Design the strut that joins a small underwater vehicle's hull to one of its skid tubes near the stern, and also carries a propeller duct. Hull and skid are parallel tubes of 100 and 45 mm outside diameter, with axes 97.3 mm apart. The duct stands on a foot of 20 x 35 mm with 4.5 mm corners, its long side along the hull. The foot's seat is 8 mm from the plane through both axes, centred 63.5 from the hull's axis, and is held by four M3 screws on 11 x 26. A zinc anode, 20 mm across and held by an M4 screw, needs a place in metal contact. A hard set-down can put 250 N through one strut. It lives in sea water, and 120 are needed a year.

Both tubes are aluminium, so a strut milled from 6061-T6 can be welded to them. It is a bar of 77 x 18 mm with 6 mm corners, its ends hollowed to radii of 50 and 22.5 to lie on the tubes.

The duct's seat is a pocket 1 mm deep and 0.15 larger all round than the foot. It locates the foot, so the 3.4 mm screw holes needn't. I mill it after welding, when the strut has stopped moving, and drill the screw holes in the same set-up, as they leave an M3 screw only 0.2 mm all round. The anode goes on the opposite face, behind the seat's centre, with its M4 hole 10 deep and the thread left bare for contact; the duct's screw heads clear its rim by about 1.4 mm.

Two 13 mm cross holes stand 25.5 either side of the middle, just beyond the pocket. Even through them, 250 N acting at the skid's axis gives only about 4 MPa, so stiffness and weld length are ample.

The model, in build123d:

```python
"""Rear strut."""

from math import atan2, cos, degrees, hypot, radians, tan
from build123d import *

HULL_R = 50
AXIS_Z = 80
POD_X = 85.5
SKID_X = 78.5
SKID_R = 22.5
SKID_DROP = AXIS_Z - SKID_R
STRUT_ANGLE, STRUT_SPAN = degrees(atan2(SKID_DROP, SKID_X)), hypot(SKID_X, SKID_DROP)
FIN_L, FIN_T, FIN_R = 77, 18, 6  # section of the bar
STRUT_HOLE_D = 13
STRUT_HOLE_AT = 62.5
REAR_HOLE_PITCH = 51
ANODE_SCREW_DEPTH = 10
CLEAR = {2: 2.4, 2.5: 2.9, 3: 3.4, 4: 4.5, 5: 5.5}  # ISO 273 clearance holes
DUCT_SCREW_PITCH = 26
DUCT_SCREW_ROWS = (0, -11)
DUCT_FOOT_RIM = 4.5
DUCT_SEAT_DEPTH, DUCT_SEAT_PLAY = 1, 0.15  # the foot stands in a seat that is milled true to the propeller's axis after welding
DUCT_SCREW_AT = POD_X * cos(radians(STRUT_ANGLE))


def outline(points, plane=Plane.XY):
    with BuildSketch(plane) as sketch:
        with BuildLine():
            for a, b in zip(points, points[1:] + [points[0][:2]]):
                if len(b) > 2:
                    RadiusArc(a[:2], b[:2], -b[2])
                elif a[:2] != b:
                    Line(a[:2], b)
        make_face()
    return sketch.sketch


def bore(start, way, d, depth, point=False):
    """A hole's room, with the cone of a 140 degree drill if point."""
    tip = d / 2 * tan(radians(20)) if point else 0
    side = Vector(way).cross(Vector(0.3, 0.5, 0.8))
    face = outline([(0, 0), (d / 2, 0), (d / 2, depth), (0, depth + tip)], Plane(origin=start, x_dir=side, z_dir=side.cross(Vector(way))))
    return Solid.revolve(face.face(), 360, Axis(start, way))


UP = Vector(0, 0, 1)
PORT = Vector(1, 0, 0)
SIDES = (1, -1)


def fin(span, far_r):
    """A bar along z between the hull, whose axis is y, and a tube that lies span above it."""
    with BuildPart() as bar:
        with BuildSketch():
            RectangleRounded(FIN_T, FIN_L, FIN_R)
        extrude(amount=span)
        for z, r in ((0, HULL_R), (span, far_r)):
            with Locations((0, 0, z)):
                Cylinder(r, 2 * FIN_L, rotation=(90, 0, 0), mode=Mode.SUBTRACT)
    return bar.part


REAR_STRUT_HOLES = [(side * REAR_HOLE_PITCH / 2, STRUT_HOLE_AT, STRUT_HOLE_D) for side in SIDES]
DUCT_FOOT_SIZE, DUCT_SEAT_AT = (2 * DUCT_FOOT_RIM - DUCT_SCREW_ROWS[1], 2 * DUCT_FOOT_RIM + DUCT_SCREW_PITCH), DUCT_SCREW_AT + DUCT_SCREW_ROWS[1] / 2
DUCT_SCREW_HOLES = [(k * DUCT_SCREW_PITCH / 2, DUCT_SCREW_AT + row, CLEAR[3]) for row in DUCT_SCREW_ROWS for k in SIDES]


def duct_seat():
    with BuildSketch(Plane(origin=(-FIN_T / 2, 0, DUCT_SEAT_AT), x_dir=UP, z_dir=-PORT)) as sketch:
        RectangleRounded(*(size + 2 * DUCT_SEAT_PLAY for size in DUCT_FOOT_SIZE), DUCT_FOOT_RIM + DUCT_SEAT_PLAY)
    return sketch.sketch


with BuildPart() as strut:
    add(fin(STRUT_SPAN, SKID_R))
    for y, z, d in REAR_STRUT_HOLES + DUCT_SCREW_HOLES:
        add(bore((-FIN_T, y, z), PORT, d, 2 * FIN_T), mode=Mode.SUBTRACT)
    extrude(duct_seat(), amount=DUCT_SEAT_DEPTH, dir=PORT, mode=Mode.SUBTRACT)
    add(bore((FIN_T / 2, 0, DUCT_SEAT_AT), -PORT, 4, ANODE_SCREW_DEPTH, point=True), mode=Mode.SUBTRACT)

result = strut.part
```
